The working parts of a rotary vane pump stand in oil. This case encloses them, holds the oil and gives off heat. Sizes in mm from the shaft's axis, y up, z from the case's mouth.

- It closes on the pump housing's flat face, with a gasket. M6 threads there: (±82, 74), (0, 107), (±48, -87). The face spans x ±88 and y -93 to 114.
- Inside: iron blocks 104 wide, y -60 to 50, ending with their screw heads at z 153; an oil baffle up to y 76.
- Oil: 1.4 litres, level at y 59, about 70 °C. The shaft brings in up to 550 W.
- Exhaust: pipe fitting M26 x 1.5 from above, seated at (45, 114), z 109.
- An oil filler on top; sight glass and drain at the rear, seen through a window x ±25, y ±90 in a cover at z 249.
- 30 a year.

A closed room 169 mm deep, with cooling fins outside, would mean milling away most of a block. Sand casting gives both, and one pattern serves for years at 30 pieces.

It is cast with the mouth down. Room and outside both taper by 1° toward the end wall, so the sides stay about 5 mm thick. The fins run the same way, so the pattern draws out. Seven on each side, standing out some 12 mm, add roughly 550 cm² of surface. They are 10 mm thick at the flange and about 4 at the end.

The room ends 16 mm beyond the screw heads. Its roof lies 36 mm above the oil at the mouth. Under the exhaust a tunnel rises another 9 mm and leads the gas out from the highest point.

A pad on top is milled level at y 114, since the draft would tilt the fitting's seat. It takes exhaust and filler. The end wall is 8 mm thick for the threads of sight glass and drain; the flange is 12. The outside is painted.

The part in FreeCAD (millimetres):

```python
"""Oil case."""

import math

import FreeCAD as App
import Part
from FreeCAD import Vector

AFT = Vector(0, 1, 0)
UP = Vector(0, 0, 1)
CLEAR = {3: 3.4, 4: 4.5, 5: 5.5, 6: 6.6, 8: 9, 10: 11}
NIPPLE_THREAD = 26
PUMP_TOP = 114
PUMP_FOOT = -93
PUMP_OUTLINE = ((62, PUMP_FOOT), (88, -30), (88, 80), (78, PUMP_TOP))
CASE_OUTSIDE, CASE_INSIDE = ((55, -80), (75, -22), (75, 80), (69, 100)), ((51.5, -75), (70, -21), (70, 79), (65, 95))
CASE_FINS = ((88, 58), (88, 38), (88, 18), (88, -2), (88, -22), (80, -42), (72, -62))  # reach, height
CASE_L = 177
CASE_END_T = 8
CASE_FLANGE_T = 12
CASE_FIN_T = 10
CASE_DRAFT = 1
CASE_PAD, CASE_TUNNEL = ((70, 119.5), (20, 119.5), (20, 100)), ((65, 104), (27, 104), (27, 95))
CASE_FILLET, CASE_TIP_R, CASE_ROOT_R = 3.5, 1.5, 2
CASE_BOSS, CASE_BOSS_T = (76, 56, 6), 2.5  # raised field on the end wall, between sight glass and drain
CASE_SCREWS = ((-82, 74), (82, 74), (0, 107), (-48, -87), (48, -87))
EXHAUST_X = 45
EXHAUST_Z = 109
FILLER_Z = 150
OIL_LEVEL = 59
DRAIN_Y = -60
SIGHT_THREAD = 20


def both_sides(half):
    """A closed outline from its right half."""
    return [*half, *[(-x, y) for x, y in reversed(half)]]


def bore(point, d, depth, way=UP):
    """A tool for a blind hole from point, against way."""
    return Part.makeCylinder(d / 2, depth, point, way * -1)


PUMP_EXHAUST, PUMP_FILLER = Vector(EXHAUST_X, PUMP_TOP, EXHAUST_Z), Vector(EXHAUST_X, PUMP_TOP, FILLER_Z)
SIGHT_PORT, DRAIN_PORT = Vector(0, OIL_LEVEL, CASE_L), Vector(0, DRAIN_Y, CASE_L)
CASE_PORTS = (
    (PUMP_EXHAUST, AFT, NIPPLE_THREAD),
    (PUMP_FILLER, AFT, 16),
    (SIGHT_PORT, UP, SIGHT_THREAD),
    (DRAIN_PORT, UP, 16),
)  # fine threads


def section(points, radii, z):
    """The drafted outline at height z; points run counterclockwise, radii round their corners at z = 0."""
    inset = z * math.tan(math.radians(CASE_DRAFT))
    corners = []
    for i, radius in enumerate(radii):
        before = Vector(*points[i - 1], z)
        corner = Vector(*points[i], z)
        after = Vector(*points[(i + 1) % len(points)], z)
        a = (corner - before).normalize()
        b = (after - corner).normalize()
        corner = corner + UP.cross(a + b) * (inset / (1 + a.dot(b)))
        if radius == 0:
            corners.append([corner])
            continue
        # the draft shrinks outer corners and widens inner ones
        r = radius - inset if a.cross(b).z > 0 else radius + inset
        half_turn = a.getAngle(b) / 2
        reach = r * math.tan(half_turn)
        middle = corner + (b - a).normalize() * (r / math.cos(half_turn) - r)
        corners.append([corner - a * reach, middle, corner + b * reach])
    edges = []
    for i, corner in enumerate(corners):
        edges.append(Part.LineSegment(corners[i - 1][-1], corner[0]).toShape())
        if len(corner) == 3:
            edges.append(Part.Arc(*corner).toShape())
    return Part.Wire(edges)


def drafted(points, low, high, radii=None):
    """A prism that narrows along z by the pattern's draft, and has the outline's size at z = 0."""
    radii = radii or [0] * len(points)
    loft = Part.makeLoft([section(points, radii, low), section(points, radii, high)], True, True)
    faces = []
    for face in loft.Faces:
        # a ruled loft's flat sides are splines; make them planes
        if not isinstance(face.Surface, (Part.Plane, Part.Cone)):
            corners = [vertex.Point for vertex in face.OuterWire.OrderedVertexes]
            face = Part.Face(Part.makePolygon([*corners, corners[0]]))
        faces.append(face)
    shell = Part.makeCompound(faces)
    shell.sewShape()
    return Part.makeSolid(shell)


def lengthwise(shape):
    return [edge for edge in shape.Edges if edge.Length > CASE_L - 1]


def fin_tips(case):
    """The edges along the tips of the oil case's fins."""
    tips = [
        face
        for face in case.Faces
        if abs(face.normalAt(0, 0).x) > 0.99 and abs(face.BoundBox.YLength - CASE_FIN_T) < 0.2
    ]
    return [edge for face in tips for edge in lengthwise(face)]


def oil_case_outside():
    """Cast with the mouth down."""
    outside = [*CASE_OUTSIDE[:-1], *CASE_PAD, *both_sides(CASE_OUTSIDE)[len(CASE_OUTSIDE):]]
    fins = []
    for reach, height in CASE_FINS:
        x, low, high = reach - 0.5, height - CASE_FIN_T / 2, height + CASE_FIN_T / 2
        fins.append(drafted([(-x, low), (x, low), (x, high), (-x, high)], 0, CASE_L))
    casting = drafted(outside, 0, CASE_L).multiFuse(fins).removeSplitter()
    tips = fin_tips(casting)
    others = [edge for edge in lengthwise(casting) if not any(edge.isSame(tip) for tip in tips)]
    casting = casting.makeFillet(CASE_FILLET, others)
    casting = casting.makeFillet(CASE_TIP_R, fin_tips(casting))

    casting = casting.fuse(Part.makeCylinder(3 * PUMP_TOP / 2, CASE_FLANGE_T)).removeSplitter()
    root = [
        edge
        for edge in casting.Edges
        if abs(edge.CenterOfMass.z - CASE_FLANGE_T) < 0.01 and edge.Length < CASE_L
    ]
    casting = casting.makeFillet(CASE_ROOT_R, root)

    right, left, top = CASE_PAD[0][0] + 0.5, CASE_PAD[1][0] - 0.5, CASE_PAD[0][1] + 0.5
    flange = [
        *PUMP_OUTLINE,
        (right, PUMP_TOP),
        (right, top),
        (left, top),
        (left, PUMP_TOP),
        *both_sides(PUMP_OUTLINE)[len(PUMP_OUTLINE):],
    ]
    return casting.common(drafted(flange, -1, CASE_L + 1)).removeSplitter()


def oil_case_core():
    """The oil case's room, with the tunnel under the exhaust pad."""
    room = [*CASE_INSIDE[:-1], *CASE_TUNNEL, *both_sides(CASE_INSIDE)[len(CASE_INSIDE):]]
    radii = [2.5 if point == CASE_TUNNEL[-1] else 6.2 for point in room]
    high = CASE_L - CASE_END_T
    core = drafted(room, 0, high, radii)
    return core.makeFillet(3, [edge for edge in core.Edges if abs(edge.CenterOfMass.z - high) < 0.01])


case = oil_case_outside().cut(oil_case_core())

# the pad is machined level
case = case.cut(Part.makeBox(2 * PUMP_TOP, 20, CASE_L + 2, Vector(-PUMP_TOP, PUMP_TOP, -1)))

width, height, corner_r = CASE_BOSS
boss = Part.makeBox(width, height, CASE_BOSS_T, Vector(-width / 2, -height / 2, CASE_L))
boss = boss.makeFillet(corner_r, [edge for edge in boss.Edges if edge.BoundBox.ZLength > CASE_BOSS_T / 2])
case = case.fuse(boss).removeSplitter()

bores = [bore(Vector(x, y, CASE_FLANGE_T), CLEAR[6], CASE_FLANGE_T) for x, y in CASE_SCREWS]
bores += [bore(place, thread, 14, way) for place, way, thread in CASE_PORTS]
for tool in bores:
    case = case.cut(tool)

result = case.removeSplitter()
Part.show(result)
```
